Between the two ring jets of a diffusion pump sits one piece that forms the lower jet and feeds the upper. It works in vacuum at up to 280 °C.

The datum is the top of the chimney it stands on. That chimney is 35 mm across up to 8.5 mm below its top, then has a 30.9 mm spigot with twelve 5 mm vapour ports centred 4.7 mm down. Its bore is 26 mm. The lower jet must leave downwards through a 1 mm ring throat round the 35 mm part, at 10 mm below the datum.

Above, a jet cap rests on your piece at 37 mm. The cap has a 17 mm bore for its top 2 mm and 20 mm for the next 8 mm; its ring throat there is to be 90 mm². A 3 mm tie rod runs up the middle and clamps the stack with about 11 N. The pump's bore is 52.9 mm, and the piece must pass a 52.2 mm inlet. Plan for 1,500 a year.

The lower end is a bell. Its 31 mm seat drops 2 mm over the spigot and closes the space above the ports. Below the seat a 37 mm bore forms a gallery round them and leaves the 1 mm throat against the 35 mm chimney. From the throat the bell opens over 5 mm to a lip 46 mm across, which leaves about 3.5 mm to the pump wall for the gas.

The upper end is a riser, 16.9 mm outside. In the cap's 20 mm bore this gives π/4 × (20² − 16.9²) = 90 mm². Seven 5 mm ports, 4.7 mm below its top, offer 137 mm², so they do not choke the jet. The 14 mm bore passes the tie rod with plenty of room for vapour, and a cone joins it to the 26 mm bore below. Outside, a 25 mm radius joins bell and riser.

It is turned from 6061, which is light and easy to drill. The riser's wall stays at 1.45 mm.

The part in OpenSCAD (millimetres):

```openscad
// Upper chimney. z = 0 is the bell's lip; the datum, the top of the chimney below, is at z = 15.

$fn = 96;

SLIP = 0.1;
CHIMNEY_D = 35;
CHIMNEY_BORE = 26;
SPIGOT_D = 31;
SEAT = 2;
BELL_D = 46;
BELL_DEEP = 15;
BELL_THROAT = 1;
BELL_CONE = 5;
FLARE_R = 25;
FLARE_H = 34;
RISER_D = 17;
RISER_BORE = 14;
RISER_H = 52;
PORT_D = 5;
PORT_DOWN = 4.7;
UPPER_PORTS = 7;

// Places on a round wall, facing inward.
module radial(r, z, angles) {
    for (a = angles)
        rotate([0, 0, a]) translate([r, 0, z]) rotate([0, -90, 0]) children();
}

function spaced(count) = [for (i = [0 : count - 1]) 360 / count * (i + 0.5)];

function reversed(points) = [for (i = [len(points) - 1 : -1 : 0]) points[i]];

// Points between a and b on an arc of radius r that bulges to the left of a-b.
function radius_arc(a, b, r, steps = 32) =
    let (
        d = b - a,
        half = asin(norm(d) / 2 / r),
        out = [-d[1], d[0]] / norm(d),
        centre = (a + b) / 2 - out * r * cos(half),
        middle = atan2(out[1], out[0])
    )
    [for (i = [1 : steps - 1])
        let (t = middle + half * (1 - 2 * i / steps))
        centre + r * [cos(t), sin(t)]];

BELL_OUT = [[BELL_D / 2, 0], [BELL_D / 2, 2], [CHIMNEY_D / 2 + 2, BELL_DEEP - 1]];
RISER_OUT = [[(RISER_D - SLIP) / 2, FLARE_H], [(RISER_D - SLIP) / 2, RISER_H - 0.5], [RISER_D / 2 - 0.5, RISER_H]];
BELL_IN = [[BELL_D / 2 - 0.6, 0], [CHIMNEY_D / 2 + BELL_THROAT, BELL_CONE], [CHIMNEY_D / 2 + BELL_THROAT, BELL_DEEP - SEAT],
           [SPIGOT_D / 2, BELL_DEEP - SEAT], [SPIGOT_D / 2, BELL_DEEP], [CHIMNEY_BORE / 2, BELL_DEEP], [RISER_BORE / 2, BELL_DEEP + 6]];

// its bell closes a gallery round the ports, and forms the second jet below it
module chimney() {
    difference() {
        rotate_extrude()
            polygon(concat(
                RISER_OUT,
                [[RISER_BORE / 2, RISER_H]],
                reversed(BELL_IN),
                BELL_OUT,
                radius_arc(BELL_OUT[2], RISER_OUT[0], FLARE_R)
            ));
        radial(RISER_D / 2, RISER_H - PORT_DOWN, spaced(UPPER_PORTS))
            cylinder(h = 4, d = PORT_D);  // vapour to the first jet
    }
}

chimney();
```
